- Overflow pipe in the drain box of a wafer dryer. It keeps a water probe covered and passes all waste water to a hose below.
- Heights start at the underside of the box's floor, which is polypropylene, 6.35 mm thick, with a 31.75 mm hole for the pipe.
- The top of the probe's port is at 36.2 mm and must stay under water.
- A closed polypropylene duct on the floor brings water from a leak sump. Its passage is 10 mm wide and lies between 6.35 and 14.35 mm. This water must enter the pipe without mixing with the pool in the box.
- Below hangs a hose of 31.75 mm bore, whose end reaches up to -1 mm. A 12 mm wide clamp sits with its middle at -9 mm.
- Flow: up to 7.6 L/min, without pressure.
- Made 150 times a year.

The pipe's rim sets the water level, so it stands at 40 mm: 3.8 mm above the top of the probe's port. It is turned from polypropylene tube, which can be welded tight to the floor and the duct.

- **Outside:** 31.75 mm, to fit both the floor's hole and the hose.
- **Bore:** 25.4 mm, which leaves a wall of 3.2 mm. At 7.6 L/min the water would move at only 127,000 mm³/s / 507 mm² = 0.25 m/s in a full pipe.
- **Lower end:** it reaches down to -24 mm, so 23 mm of hose grips it. A barb 32.95 mm across ends at -17 mm. The clamp's lower edge is at -15 mm, so the clamp closes behind the barb and the hose can't slip off.
- **Side hole:** 8 mm across at 9.85 mm, through one wall only, facing the duct. The sump's water enters here, below the pool's surface but shut off from it.

The model, in OpenSCAD:

```openscad
// Standpipe.

$fn = 96;

SHEET = 6.35;
STANDPIPE_Z = [-24, 40];
STANDPIPE_BORE = 25.4;
BARB_H = 0.6;
BARB_L = 7;
SUMP_DRAIN_D = 8;
SUMP_DRAIN_H = SHEET + 3.5;
HOSE_ID = 31.75;

// The outside of a spigot for the 1-1/4 inch hose, from its end at z.
function barb(z) =
    let (r = HOSE_ID / 2)
    [[r - BARB_H, z], [r + BARB_H, z + BARB_L - 1], [r + BARB_H, z + BARB_L], [r, z + BARB_L]];

// Keeps the probe's port under water; its lower end takes the 1-1/4 inch hose.
module standpipe() {
    bore = STANDPIPE_BORE / 2;
    low = STANDPIPE_Z[0];
    high = STANDPIPE_Z[1];
    difference() {
        rotate_extrude()
            polygon(concat([[bore, low]], barb(low), [[HOSE_ID / 2, high], [bore, high]]));
        translate([0, 0, SUMP_DRAIN_H])
            rotate([-90, 0, 0])
                cylinder(d = SUMP_DRAIN_D, h = HOSE_ID);
    }
}

standpipe();
```
